In a spring-applied brake, three posts hold a fixed plate at a set distance from the magnet, 9,000 posts a year. An M5 screw passes through each, on a 67.5 mm radius, and clamps it with about 6 kN, of which the brake's springs take off up to 0.5 kN. Between plate and magnet lie a lined disc 8.1 mm thick and 124 mm across, which turns, and a 7.5 mm armature, which must be left 0.3 mm of travel within 0.05. The armature slides along the posts in notches cut to suit them, and pushes each sideways with up to 144 N; the fixed plate adds as much again.

The length sets the brake's gap: 8.1 + 7.5 + 0.3 = 15.9 mm. The thicknesses of disc and armature vary, so the posts are ground in sets of three to the pair that they will serve. Free-cutting steel, turned and parted off the bar, is cheap for a plain tube, and zinc keeps the sliding face from rusting.

The outside is 9 mm. That leaves 1 mm to the turning disc's edge at radius 62, and an end face of about 32 mm², which the screw loads to 6,000 / 32 = 190 MPa.

At a friction of 0.12 the 5.5 kN that remain resist 660 N, against 288 N from the brake, so the screw is not sheared.

The bore is 5.3 mm, close to the screw so that the post stays on its radius. Edges are broken by only 0.1 mm inside and 0.3 mm outside, to save end face.

CAD program (OpenSCAD, mm):

```openscad
// Spacer.

$fn = 96;

HOUSING_Z = 165.5;
HOUSING_SEAT = 37.5;
BRAKE_BODY_L = 23;
BRAKE_GAP = 0.3;
ARMATURE_T = 7.5;
DISC_T = 3;
LINING_T = 2.5;
LINING_GLUE = 0.05;
BRAKE_Z = HOUSING_Z + HOUSING_SEAT - BRAKE_BODY_L;
ARMATURE_Z = BRAKE_Z - BRAKE_GAP - ARMATURE_T;
DISC_Z = ARMATURE_Z - LINING_T - LINING_GLUE - DISC_T;
SPACER_Z = DISC_Z - LINING_GLUE - LINING_T;
SPACER_L = BRAKE_Z - SPACER_Z;  // each set is ground to its own armature and lined disc, which keeps the gap within 0.05
SPACER_D = 9;
SPACER_BORE = 5.3;

// The section of a ring with all four edges chamfered.
module sleeve(bore, outside, length, inner, outer) {
    a = bore / 2;
    b = outside / 2;
    polygon([
        [a + inner, 0],
        [b - outer, 0],
        [b, outer],
        [b, length - outer],
        [b - outer, length],
        [a + inner, length],
        [a, length - inner],
        [a, inner]
    ]);
}

rotate_extrude()
    sleeve(SPACER_BORE, SPACER_D, SPACER_L, inner = 0.1, outer = 0.3);
```
